This hollow screw fastens a rubber suction cup to the end of a brass shaft and lets the air through; 10,000 a year.

Datum is the shaft's end face, a ring from 6.2 to 7.9 mm diameter, on which the head must seat metal to metal. Above it the shaft is open at 6.2 mm for 2 mm, then threaded M6x1 to a depth of 9.5 mm. Round the shaft's 8.3 mm end lies the cup's rubber web, which the head also has to press up and hold; the rubber's recess for the head is 10.7 mm wide and stretches a little. The work can come as close as 3.9 mm below the datum and must not be touched.

Tightened from below to between 2 and 2.7 N m, through the cup's opening. The air passage may not be narrower than 2.5 mm. Vacuum of -60 kPa, light oil, dust.

Tightening is the main load: 2.7/(0.2 × 0.006) = 2,250 N. An M6 thread with a 3 mm bore has 13 mm² left, so the shank sees about 173 MPa of tension besides the twist of tightening, which drawn brass C360 bears. A wider bore would cost strength, and 3 mm already passes the air.

The screw is turned from round bar, drilled through and nickel plated. A hexagon socket, 4.05 mm across flats and 2.8 mm deep, is broached for a 4 mm key, because only the cup's opening gives access. Its pilot hole runs 0.5 mm deeper to take the broach's chips.

The head is 11 mm across, so it covers the shaft's end and a ring of rubber outside it. At 3 mm high it stays 0.9 mm clear of the work. Both of its edges have 0.3 mm chamfers, which ease it into the rubber.

The shank is 8 mm long with thread on the last 6.5 mm. About 5.3 mm of it bears in the shaft, and the tip stays clear of the thread's end.

CAD program (CadQuery, mm):

```python
"""Cup screw. Origin: the face that bears on the cup; the shank points to +z."""

from math import cos, radians, tan
import cadquery as cq

LEAD_IN = 0.3  # chamfers where one piece enters another
DRILL_POINT = 140  # the cone that a carbide drill leaves
PORT_D = 6
CUP_WEB = 4
CUP_SCREW_PROUD = 2.4  # the shank's reach past the washer that lies between the cup and the shaft's hexagon
CUP_SCREW_HEAD_D, CUP_SCREW_HEAD_H, CUP_SCREW_BORE = 11, 3, 3
CUP_SCREW_POINT = 0.7
SOCKET_AF, SOCKET_DEPTH = 4.05, 2.8  # for a 4 mm hexagon key, ISO 2936
SOCKET_PILOT_D, SOCKET_PILOT_DEPTH = 4.1, SOCKET_DEPTH + 0.5  # room for the broach's chips
WASHER_T = 1.6
SPIGOT_L = WASHER_T + CUP_WEB
CUP_SCREW_L = SPIGOT_L + CUP_SCREW_PROUD  # under the head


def point_length(d):
    """Length of a drill's point."""
    return d / 2 / tan(radians(DRILL_POINT / 2))


pilot_z = SOCKET_PILOT_DEPTH - CUP_SCREW_HEAD_H
screw = (
    cq.Workplane("XY")
    .circle(CUP_SCREW_HEAD_D / 2)
    .extrude(-CUP_SCREW_HEAD_H)
    .edges("%CIRCLE")
    .chamfer(LEAD_IN)
    .faces(">Z")
    .workplane()
    .circle(PORT_D / 2)
    .extrude(CUP_SCREW_L)
    .faces(">Z")
    .edges()
    .chamfer(CUP_SCREW_POINT)
    .faces(">Z")
    .workplane()
    .hole(CUP_SCREW_BORE)
)
pilot = (  # the socket's pilot hole
    cq.Workplane("XZ")
    .polyline([
        (0, -CUP_SCREW_HEAD_H),
        (SOCKET_PILOT_D / 2, -CUP_SCREW_HEAD_H),
        (SOCKET_PILOT_D / 2, pilot_z),
        (0, pilot_z + point_length(SOCKET_PILOT_D)),
    ])
    .close()
    .revolve(360, (0, 0, 0), (0, 1, 0))
)
socket = (
    cq.Workplane("XY", origin=(0, 0, -CUP_SCREW_HEAD_H))
    .polygon(6, SOCKET_AF / cos(radians(30)))
    .extrude(SOCKET_DEPTH)
)

result = screw.cut(pilot).cut(socket)
```
